The canopy of a drone is a plastic shell only 2.1 mm thick, and it opens on two stiff friction hinges. Each hinge needs something inside the wall to take its screws and spare the plastic. That makes 200 a year.

The datum is midway between the wall's two 4.5 mm holes, which are 30 mm apart on a level line. The wall is flat here. Its lower rim is 12.8 mm below the datum, and the last 3 mm above the rim must stay free for a foam seal. The hinge's leaf lies on the outside; it is 4 mm thick, 50 mm wide, and ends 7 mm above the holes.

Each time the canopy is opened, the hinge resists with 2.5 N m, and up to twice that can come when the canopy swings onto its stop. Both try to bend the wall. The inside can be damp.

With the leaf alone, 2.5 N m would act over the 7 mm between the screws and its upper edge. That is a pair of forces of about 360 N on thin plastic. I back the wall with a plate that reaches 48 mm above the screws, and the force at its edge falls to 2.5 / 0.048 = 52 N, or 104 N at the stop. This holds only if the plate is glued to the wall. Opening swings the wall's top outward while the hinge holds back, so the plate's upper edge pulls on the wall from inside. A loose plate would lift off there and bear only at its lower edge, 15 mm from the leaf's upper edge, and the force would be 2.5 / 0.015 = 167 N, or 333 N at the stop.

The plate is 56 mm high and 60 mm wide, a little wider than the leaf. It goes only 8 mm below the screws, which keeps it clear of the seal. The corners have a 6 mm radius, so they don't dig into the shell.

It is 4 mm 6061-T6, cut by laser. That thickness takes M4 threads of more than five turns, so the screws need no nuts that could drop into the body. The two threads are tapped in a jig, and the plate is tumbled and anodised. Its plain flat face must be glued to the wall all over, up to the upper edge, with a toughened acrylic glue. The glue carries the pull, and the plate also stays there when the hinge comes off.

The part in build123d (millimetres):

```python
"""Hinge backing. The origin is midway between the screws, x runs up the wall, and the face at z = 4 lies against the wall."""

import math
from collections import namedtuple
from build123d import *

Z = Vector(0, 0, 1)
SIDES = (1, -1)
PITCH = {3: 0.5, 4: 0.7, 5: 0.8, 6: 1, 8: 1.25}
CLEAR = {3: 3.4, 4: 4.5, 5: 5.5, 6: 6.6, 8: 9}
LEAD = 0.5  # lead-in chamfer
Hollow = namedtuple("Hollow", "at along d depth kind", defaults=["drill"])


def tan(degrees):
    return math.tan(math.radians(degrees))


BACKING_T = 4
HINGE_PITCH = 30
HINGE_BACKING = (56, 60, 8)  # high, wide, reach below its screws; it spreads the hinge's friction over the thin wall


def drill(holes):
    """Cuts the holes out of the part that is being built."""
    cutters = []
    for at, along, d, depth, kind in holes:
        mouth = Plane(Vector(at), z_dir=along)
        cutters.append(Solid.make_cylinder(d / 2, depth, mouth))
        if kind == "blind":
            cutters.append(Solid.make_cylinder((d - PITCH[d]) / 2, 3 * PITCH[d], mouth.offset(depth)))
        if kind == "pocket":
            cutters.append(Solid.make_cone(d / 2, 0, d / 2 / tan(59), mouth.offset(depth)))
        if kind == "bore":
            cutters.append(Solid.make_cone(d / 2 + LEAD, d / 2, LEAD, mouth))
    for cutter in cutters:
        add(cutter, mode=Mode.SUBTRACT)


def strip_holes(pitch, t, tapped):
    return [Hollow((0, s * pitch / 2, t), -Z, *((4, t, "tap") if tapped else (CLEAR[4], t))) for s in SIDES]


high, wide, below = HINGE_BACKING
with BuildPart() as backing:
    with BuildSketch():
        with Locations((high / 2 - below, 0)):
            RectangleRounded(high, wide, 6)
    extrude(amount=BACKING_T)
    drill(strip_holes(HINGE_PITCH, BACKING_T, True))

result = backing.part
```
